A motor's brake cable comes out through the side of a metal cover and must leave forwards, flat along the motor. A clamp over the exit holds it, so that a tug never reaches the soldered joints inside. Heights start at the cover's wall, and positions at the midpoint between the two fixing threads.

- Fixing threads: M2, 16 mm apart across the motor, 3.5 mm long.
- Cable exit: 2.5 mm to the rear, with a rubber grommet 8 mm across and 0.9 mm high. Two thin leads rise from it and turn forwards into the cable.
- Cable: 3.8 mm, in a rubber bush with a 3.3 mm hole. The bush's neck is 6 mm wide with a round top 7.7 mm high, and 1.6 mm long. Behind the neck is a collar 7.8 mm wide, 7.7 mm high and 1.4 mm thick.
- Nothing may stand more than 12 mm proud.
- Indoors, IP40.
- 20,000 a year.

The grip comes from squeezing the bush. The jaw in the clamp's front wall has its top at 7.2 mm, 0.5 mm lower than the bush's neck, so tightening the screws presses the rubber onto the cable. The wall is 1.5 mm thick and sits in the 1.6 mm neck. The collar behind it stops the bush from being pulled out.

Behind the jaw is a room 14 mm long and 8.4 mm wide, which takes the grommet, the collar and the turn of the leads. Its ceiling is at 7.8 mm, just above the collar. With 1.5 mm of roof the clamp is 9.3 mm high, inside the 12 mm allowed.

The screw heads seat at 4.7 mm, so M2 x 8 screws enter the cover by 3.3 mm and use nearly all of its 3.5 mm threads.

I mould it in glass-filled nylon, which is stiff enough to keep the jaw pressed down. Four pockets beside the screws avoid thick lumps that would sink. Jaw, room and pockets all open at the base, where the mould parts.

CAD program (build123d, mm):

```python
"""Cable clamp."""

from math import radians, tan
from build123d import *

M2_CLEAR = 2.4
DRAFT = 1
CLAMP_L = 17
CLAMP_W = 22
CLAMP_H = 9.3
CLAMP_PITCH, CLAMP_STEP, CLAMP_SEAT, CLAMP_WALL = 16, 5.5, 4.7, 1.5
CABLE_H = 4.7
BUSH_NECK = 6
SQUEEZE = 0.25  # a side, where rubber seats or grips
UP = (Align.CENTER, Align.CENTER, Align.MIN)
OUTWARD = (Align.MIN, Align.CENTER)
CUT = Mode.SUBTRACT


def lean(height, angle):
    return height * tan(radians(angle))


CLAMP_SCREWS = [Pos(0, side * CLAMP_PITCH / 2) for side in (-1, 1)]


def extrude_drafted(amount, angle, mode=Mode.ADD, rounded=0):
    """Extrudes the last sketch along z; its walls lean in by the angle, and its far edges may be rounded."""
    prisms = extrude(amount=amount, mode=Mode.PRIVATE)
    box = prisms.bounding_box()
    base = Plane(box.min if amount > 0 else box.max, z_dir=(0, 0, amount))
    solids = [p.draft(p.faces().filter_by(Plane.XY, reverse=True), base, angle) for p in prisms.solids()]
    if rounded:
        solids = [s.fillet(rounded, s.edges().group_by(Axis(base.origin, base.z_dir))[-1]) for s in solids]
    add(solids, mode=mode)


def arch(width, length):
    """A half circle about the origin with straight flanks that run along +x."""
    with BuildSketch() as shape:
        Circle(width / 2)
        Rectangle(length, width, align=OUTWARD)
    return shape.sketch


with BuildPart() as clamp:
    with BuildSketch():
        Rectangle(CLAMP_L, CLAMP_W)
    extrude_drafted(CLAMP_H, DRAFT)
    with BuildSketch(Plane.YZ):
        with Locations((0, CLAMP_H)):
            Trapezoid(CLAMP_W + 7, CLAMP_H, 58, align=(Align.CENTER, Align.MAX))
    extrude(amount=CLAMP_L, both=True, mode=Mode.INTERSECT)
    fillet(clamp.edges().filter_by_position(Axis.Z, 1, CLAMP_H + 1), 0.4)
    with BuildSketch(Plane.XY.offset(CLAMP_STEP)):
        with PolarLocations(CLAMP_PITCH / 2, 2, 90):
            add(arch(5.2, 5))
    extrude_drafted(CLAMP_H, -DRAFT, mode=CUT)
    with Locations((0, 0, CLAMP_SEAT)), Locations(CLAMP_SCREWS):
        Cylinder(2.15, CLAMP_H, align=UP, mode=CUT)
    with BuildSketch():  # room for the leads
        RectangleRounded(CLAMP_L - 2 * CLAMP_WALL, 8.4, 0.6)
        with Locations(CLAMP_SCREWS):
            Circle(M2_CLEAR / 2 + 0.1)
    extrude_drafted(CLAMP_H - CLAMP_WALL, DRAFT, mode=CUT)
    with BuildSketch():  # coring
        with GridLocations(11, 14.6, 2, 2):
            RectangleRounded(3, 3.8, 0.6)
    extrude_drafted(CLAMP_STEP + 0.8, DRAFT, mode=CUT)
    with BuildSketch(Plane.YZ):  # the jaw is lower than the bush, and squeezes it onto the cable
        with Locations((0, CABLE_H - 2 * SQUEEZE)):
            Circle(BUSH_NECK / 2)
            Trapezoid(BUSH_NECK + 2 * lean(CABLE_H, DRAFT), CABLE_H, 90 - DRAFT, align=(Align.CENTER, Align.MAX))
    extrude(amount=-CLAMP_L, mode=CUT)

result = clamp.part
```
